A submersible camera's housing turns about an upright spindle that stays still with the hanger above it, in sea water at 31 bar over a dry drum. Measured up from the lower face of the lower of two 15 x 28 x 7 mm bearings, the upper bearing starts at 22 mm, two 14 x 2 mm O-rings in the drum rub at 34.5 and 39.5 mm, and the hanger's 12 mm bore runs from 44.5 mm to the tether's chamber at 55.5 mm, with a 4 mm cross pin at 50 mm. The hanger is of anodised aluminium and carries a zinc anode. Below, a 5 mm stop pin crosses at -7 mm, a loose stop ring of 14.1 mm bore turns on the spindle between -19.5 and -4.5 mm, clutch plates for a 10 mm seat with a flat 4 mm off the axis lie between -19.5 and -30.5 mm above two M10 x 1 nuts, and a 6 x 2.5 mm magnet ends at -42.5 mm; the loads are 300 N upward, 480 N of water thrust and 2.3 N m, for 200 a year.

Sealing and corrosion decide the material, since the loads are small: 2.3 N m twists the flatted 10 mm end to about 16 MPa. I use 316, turned in steps and ground where bearings and O-rings run. By itself 316 corrodes in sea water in the crevices under the O-rings and in the hanger's bore, so it relies on the hanger's zinc anode. The cross pin joins the two, and its hole in the hanger must be free of anodising.

An 18 mm collar, 15 mm long, fills the space between the bearings. It passes the upward pull into the upper bearing and the water's thrust into the lower one. From the collar the diameters only fall, 15, 14 and 12 mm upward and 15, 14 and 10 mm downward, so both bearings slide on from their own ends and never scrape a seat that is not theirs.

The flat runs the whole 23 mm of the clutch end, so the keyed plates can slide under the spring. The M10 x 1 thread covers the lowest 11.5 mm. A pocket in the end face takes the magnet flush, on the axis that the sensor reads. Both cross holes go right through, so each pin is held on two sides.

The part in CadQuery (millimetres):

```python
"""Pan spindle, upright. z = 0 is its lower end, 42.5 mm below the lower bearing's lower face.

The constants that end in _Z count from the camera's tilt axis, 68 mm below that face.
"""

import cadquery as cq

LEAD_IN = 0.5
BREAK = 0.3
PIN_PRESS = 0.02  # the stop pin's hole is reamed so much under the pin's size
PAD_Z = 74
DRUM_H = 38
PAN_BEARING = (15, 28, 7, 19.2)  # 6902: bore, outside, width, inner ring
LOWER_BEARING_Z, UPPER_BEARING_Z = 68, 90
LAND_D = 14
COLLAR_D, STUB_D, CLUTCH_D, CLUTCH_FLAT = 18, 12, 10, 4  # the flat from the axis
SPINDLE_END_Z = 25.5
MAGNET_D, MAGNET_T = 6, 2.5
FRICTION_T = 1
CLUTCH_PLATE_T = 1.5
RING_PIN_D, RING_PIN_Z = 5, 61
POST_Z = PAD_Z + DRUM_H + 0.5
POST_BASE = 11
POST_PIN_D = 4
POST_PIN_H = 5.5
HUB_L = 7
PINION_W = 7
WHEEL_W = 6
MOTOR_WEB, PINION_GAP = 3, 0.5
BRIDGE_Z = 16
BRIDGE_T = 16
PAN_MOTOR_Z = BRIDGE_Z + BRIDGE_T - MOTOR_WEB
PAN_WHEEL_Z = PAN_MOTOR_Z + MOTOR_WEB + PINION_GAP + HUB_L + (PINION_W - WHEEL_W) / 2
CLUTCH_TOP_Z = PAN_WHEEL_Z + WHEEL_W + FRICTION_T + CLUTCH_PLATE_T


def rod(d, z0, z1):
    return cq.Workplane("XY", origin=(0, 0, z0)).circle(d / 2).extrude(z1 - z0)


def rims(body, *circles):
    """The round edges about the z axis, each given as (diameter, height)."""
    round_edges = body.edges("%CIRCLE")
    return round_edges.filter(
        lambda e: any(abs(e.radius() - d / 2) < 1e-3 and (e.Center() - cq.Vector(0, 0, z)).Length < 1e-3 for d, z in circles)
    )


SPINDLE_STEPS = [(d, z - SPINDLE_END_Z) for d, z in (
    (CLUTCH_D, CLUTCH_TOP_Z), (LAND_D, LOWER_BEARING_Z), (PAN_BEARING[0], LOWER_BEARING_Z + PAN_BEARING[2]), (COLLAR_D, UPPER_BEARING_Z),
    (PAN_BEARING[0], UPPER_BEARING_Z + PAN_BEARING[2]), (LAND_D, POST_Z), (STUB_D - 0.02, POST_Z + POST_BASE))]
SPINDLE_PIN, SPINDLE_STOP = (z - SPINDLE_END_Z for z in (POST_Z + POST_PIN_H, RING_PIN_Z))
MAGNET_SEAT_D = MAGNET_D + 0.05

clutch, neck, lower, collar, upper, land, stub = SPINDLE_STEPS
spindle = cq.Workplane("XY")
foot = 0
for d, top in SPINDLE_STEPS:
    spindle = spindle.union(rod(d, foot, top))
    foot = top
spindle = rims(spindle, (CLUTCH_D, 0), land, stub).chamfer(LEAD_IN)
spindle = rims(spindle, (lower[0], neck[1]), upper).chamfer(BREAK)
spindle = spindle.cut(rod(MAGNET_SEAT_D, 0, MAGNET_T))

# the flat that drives the clutch plates
flat = (
    cq.Workplane("XY")
    .box(CLUTCH_D, CLUTCH_D / 2, clutch[1], centered=(True, False, False))
    .translate((0, -CLUTCH_FLAT - CLUTCH_D / 2, 0))
)
post_pin = cq.Workplane("XZ").center(0, SPINDLE_PIN).circle(POST_PIN_D / 2).extrude(STUB_D, both=True)
stop_pin = cq.Workplane("XZ").center(0, SPINDLE_STOP).circle((RING_PIN_D - PIN_PRESS) / 2).extrude(LAND_D, both=True)

result = spindle.cut(flat).cut(post_pin).cut(stop_pin)
```
